This pulley drives the toothed belt (HTD, 8 mm pitch, 30 mm wide) that raises a stocker crane's carriage, which needs at least 500 mm/s and 1050 N from a gearbox that gives 43 N m, 121 at peak, at up to 150 rpm. Measured from the belt's mid-plane, the gearbox's 22 mm shaft comes in from one side and ends 8 mm beyond it, its 6 mm key ends 5 mm beyond, and a flange ring 2 mm thick with a 60 mm bore sits at each end to keep the belt on. It runs in a pod store's clean air, so it must not shed wear dust, and 24 are needed a year.

At 150 rpm, 500 mm/s needs 200 mm a turn, so at least 25 teeth; 1050 N from 43 N m allows a radius of 41 mm, so at most 32. The tooth gaps must also stay outside the rings' 60 mm seats, which 26 teeth would cut into. I take 28: 224 mm a turn, 560 mm/s and 1200 N.

The teeth are 34 mm long, 2 mm more than the belt on each side, and a 60 mm spigot at each end takes a pressed ring, so the width is 38. It is turned from 6061. The gaps have a floor radius of 2.6 mm, so a slim cutter mills them half from each face. Hard anodising resists belt wear. The belt's tooth roots are rounded by about 0.8 mm, and sharp tips would cut into them and shed dust. Both edges of every tooth are therefore rounded to 0.8 mm, which the same cutter does as it mills the gaps. Each rounding runs straight into the gap's floor, and a land 0.8 mm wide is left on top of the tooth.

The keyway is cut by wire, and an M4 set screw holds the pulley along the shaft. The key engages for 24 mm and presses with about 180 MPa at peak. That is the weak spot, though still below the yield of 276.

The part in CadQuery (millimetres):

```python
"""Lift pulley."""

import math
import cadquery as cq

CLEARANCE = {3: 3.4, 4: 4.5, 5: 5.5, 6: 6.6, 8: 9, 10: 11, 12: 13.5}
SET_SCREW_L = 8
PRESS = 0.03


def keyway(d, key, length):
    """A DIN 6885 keyway toward +y."""
    depth = d / 2 + 0.46 * key
    return (
        cq.Workplane("XY")
        .center(0, depth / 2)
        .rect(key, depth)
        .extrude(length / 2, both=True)
        .edges("|Z")
        .fillet(0.2)
    )


def keyed_bore(d, key, length):
    return cq.Workplane("XY").circle(d / 2).extrude(length / 2, both=True).union(keyway(d, key, length))


def set_screw_at(shaft, z):
    """The top of an M4 set screw whose tip bears on a shaft."""
    return cq.Plane(origin=(-shaft / 2 - SET_SCREW_L, 0, z), xDir=(0, -1, 0), normal=(-1, 0, 0))


def tap_set_screw(place):
    thread = cq.Workplane(place).workplane(offset=-SET_SCREW_L - 1).circle(4 / 2).extrude(SET_SCREW_L + 5)
    access = cq.Workplane(place).workplane(offset=4).circle(CLEARANCE[4] / 2).extrude(30 - 4)
    return thread.union(access)


# planetary gearbox 90, ratio 20, 130 N m
GEARBOX_90_SHAFT = 22
GEARBOX_90_KEY = 6

# HTD: the land lies inside the pitch line; the teeth's tips are rounded like the belt's tooth roots
HTD_8_PITCH = 8
HTD_8_LAND = 0.69
HTD_8_TIP = 0.8


def pitch_radius(pitch, teeth):
    return pitch * teeth / math.tau


def tooth_gap(pitch, land, teeth):
    """An HTD pulley's outside radius, how far the centre of a gap's round floor lies under it, and that floor's radius."""
    return pitch_radius(pitch, teeth) - land, 0.11 * pitch, 0.33 * pitch


def polar(r, angle):
    """A point of a profile, as a complex number."""
    return complex(r * math.cos(angle), r * math.sin(angle))


def toothed(pitch, land, tip, teeth, width):
    """A profile of arcs: each gap's round floor runs into the rounded tips beside it."""
    radius, sunk, r = tooth_gap(pitch, land, teeth)
    floor, out = radius - sunk, radius - tip  # from the axis to the centres of a floor and of a tip's rounding
    side = math.acos((floor**2 + out**2 - (r + tip) ** 2) / (2 * floor * out))  # the angle between these centres
    centre = polar(out, side)
    outward, inward = centre / out, (floor - centre) / (r + tip)
    edge, middle, foot = (centre + tip * way / abs(way) for way in (outward, outward + inward, inward))
    # One gap and the land after it: ends of arcs, and between them a point on each arc
    gap = [edge.conjugate(), middle.conjugate(), foot.conjugate(), floor - r, foot, middle, edge, polar(radius, math.pi / teeth)]
    turned = [p * polar(1, math.tau * k / teeth) for k in range(teeth) for p in gap]
    points = [(p.real, p.imag) for p in turned]
    profile = cq.Workplane("XY").workplane(offset=-width / 2).moveTo(*points[0])
    for via, end in zip(points[1::2], [*points[2::2], points[0]]):
        profile = profile.threePointArc(via, end)
    return profile.close().extrude(width)


RIM_T = 2
LIFT_SPIGOT = 60
LIFT_TEETH = 28
DRUM_W = 38
DRUM_SET = set_screw_at(GEARBOX_90_SHAFT, -5)


def lift_pulley():
    spigots = cq.Workplane("XY").circle((LIFT_SPIGOT + 3 * PRESS) / 2).extrude(DRUM_W / 2, both=True)
    return toothed(HTD_8_PITCH, HTD_8_LAND, HTD_8_TIP, LIFT_TEETH, DRUM_W - 2 * RIM_T).union(spigots)


result = (
    lift_pulley()
    .cut(keyed_bore(GEARBOX_90_SHAFT, GEARBOX_90_KEY, DRUM_W))
    .cut(tap_set_screw(DRUM_SET))
)
```
